A delivery robot's lidar looks out through a slot round the front of the base. Guests can see and reach in there, so we need a piece that closes the view downward and keeps fingers off the turning tyres.

Datum: lidar axis, x forward, heights below the frame plate's underside.
- Slot: 14.5 to 37.5 below, back to x −63 on both flanks.
- Lidar: 56 mm square housing, removed forward. It needs a free view of at least 180°.
- Tyres: front at x −57.5, y ±167 to ±213, tops 30 below and rising 10.
- M4 threads in the frame plate: x −19, y ±55 and ±148.
- Camera screws at (10.6, ±61.2) and (23.2, ±43.2) are driven from below, through this piece.
- Stay within the frame plate: front x 56, sides ±236, corner radius 110.

It gets mop water and crumbs. 3,000 a year.

Floor, finger guard and posts in one piece call for a moulding: black ABS, 3 mm thick.

The floor lies 42 below the frame plate, just under the slot's lower edge. A notch 58 wide, open to the front, lets the lidar slide out with 1 mm each side.

Behind the floor a wall rises 35 mm, past the slot's top edge. It crosses 21 mm ahead of the tyres and turns back along their outer sides, 10 mm clear of them.

At the flanks the floor runs on outside each side wall, out to the frame plate's edge, from x −20 back to the wall's end at x −90, with an upright rib as high as the wall across that end. A floor that ended at the front wall, at x −35, would not keep fingers off the tyres: the slot runs on to x −63, and there about 15 mm would stand open between the side wall and the shell, whose inner face is at about y ±241. A finger could bend down through that gap and under the wall to the tyre, about 45 mm from the slot. The longer floor leaves 4 to 7 mm to the shell. The shell leans outward, so the gap grows to about 10 mm at the rib's top, 24 mm behind the slot's end.

Four hollow posts reach up to the frame plate. Their tops are closed, 3 thick, with 5.2 mm holes that allow for shrinkage, and the screws go in from below. The posts stand behind the lidar's axis, so the outer pair still leaves about 189° of view. Four 9 mm holes pass the driver for the camera screws. Posts, wall and ribs are drafted.

The model, in build123d:

```python
"""Slot shelf. The lidar's axis is at x = 185, y = 0; z = 0 is the floor's underside, 45 below the frame plate."""

import math
from build123d import *

WALL = 3  # moulded shells
DRAFT = 0.6  # degrees, on the wall and ribs; the posts have 1
SIDES = (1, -1)  # left, right
SHELL_HOLE = 5.2  # M4 in a large moulding, with room for its shrinkage
FRAME_Z, FRAME_T = 195, 5
FRAME_TOP = FRAME_Z + FRAME_T
FRAME = [(-208, 236, 75), (241, 236, 110)]
LIDAR_AT = (185, 0, 130)
SHELF_X, SHELF_Z, SHELF_CUT, SHELF_INSET = 149, 150, 58, 6  # the black floor of the lidar slot
GUARD_X, GUARD_Y, GUARD_H = 95, 223, 35  # its wall keeps fingers in the slot from the tyres
WING_X = 165  # from here back to the wall's end the floor runs out to the frame plate's edge, so that no finger gets under the wall
SHELF_POSTS = [(166, side * y) for y in (55, 148) for side in SIDES]
EYE_HOLES = (11, -11)
EYE_FOOT = -38
DRIVER_HOLE = 9
EYE_AT = (233, 74, 266)
EYE_TURN = 35


def tan(degrees):
    return math.tan(math.radians(degrees))


def both(half):
    """A whole outline from its left half."""
    return [*half, *((x, -y, *rest) for x, y, *rest in reversed(half))]


def rounded_polygon(corners, inset=0.0):
    """A face through corners (x, y, radius)."""
    turn = sum(a[0] * b[1] - a[1] * b[0] for a, b in zip(corners, [*corners[1:], corners[0]]))
    with BuildSketch(mode=Mode.PRIVATE) as outline:
        Polygon(*[c[:2] for c in corners[::1 if turn > 0 else -1]], align=None)
        for x, y, radius in corners:
            if radius:
                fillet(outline.vertices().sort_by_distance((x, y, 0))[0], radius)
        if inset:
            offset(amount=-inset)
    return outline.sketch.face()


def taper(at, way, d, depth, draft):
    """A boss or core pin that widens (or, with negative draft, narrows) from its start."""
    return Solid.make_cone(d / 2, d / 2 + depth * tan(draft), depth, Plane(at, z_dir=way))


def spots(places, points):
    """x and y of a hole pattern on each of several placed pieces."""
    return [tuple((place * Pos(*p)).position)[:2] for place in places for p in points]


DOWN = (0, 0, -1)
EYE_BASES = [Location((EYE_AT[0], side * EYE_AT[1], FRAME_TOP), (0, 0, side * EYE_TURN)) for side in SIDES]
EYE_SCREWS = spots(EYE_BASES, [(EYE_FOOT, y) for y in EYE_HOLES])

high = FRAME_Z - SHELF_Z
with BuildPart() as shelf:
    with BuildSketch():
        with Locations((GUARD_X, 0)):
            for grow, mode in ((WALL, Mode.ADD), (0, Mode.SUBTRACT)):
                Rectangle(SHELF_X - GUARD_X + grow, 2 * (GUARD_Y + grow), align=(Align.MIN, Align.CENTER), mode=mode)
    extrude(amount=GUARD_H, taper=DRAFT)
    with BuildSketch():  # a rib from each end of the wall out to the frame plate's edge
        with Locations(*[(GUARD_X, side * (FRAME[0][1] + GUARD_Y + 1) / 2) for side in SIDES]):
            Rectangle(WALL, FRAME[0][1] - GUARD_Y - 1, align=(Align.MIN, Align.CENTER))
    extrude(amount=GUARD_H, taper=DRAFT)
    with BuildSketch():
        add(rounded_polygon(both(FRAME)))
        split(bisect_by=Plane.YZ.offset(WING_X), keep=Keep.BOTTOM)
        add(rounded_polygon(both(FRAME), SHELF_INSET))
        split(bisect_by=Plane.YZ.offset(GUARD_X + 1))
        with Locations((GUARD_X, 0)):  # the tyres' room inside the wall
            Rectangle(SHELF_X + 1 - GUARD_X, 2 * (GUARD_Y + 1), align=(Align.MIN, Align.CENTER), mode=Mode.SUBTRACT)
        with Locations((LIDAR_AT[0] + SHELF_CUT / 2, 0)):  # open to the front, where the lidar slides out
            RectangleRounded(2 * SHELF_CUT, SHELF_CUT, 7, mode=Mode.SUBTRACT)
        with Locations(*EYE_SCREWS):
            Circle(DRIVER_HOLE / 2, mode=Mode.SUBTRACT)
    extrude(amount=WALL)
    add([taper((x, y, high), DOWN, 13, high, 1) for x, y in SHELF_POSTS])
    add([taper((x, y, high - WALL), DOWN, 9, high, 1) for x, y in SHELF_POSTS], mode=Mode.SUBTRACT)
    with Locations(*SHELF_POSTS):
        Hole(SHELL_HOLE / 2)

result = shelf.part
```
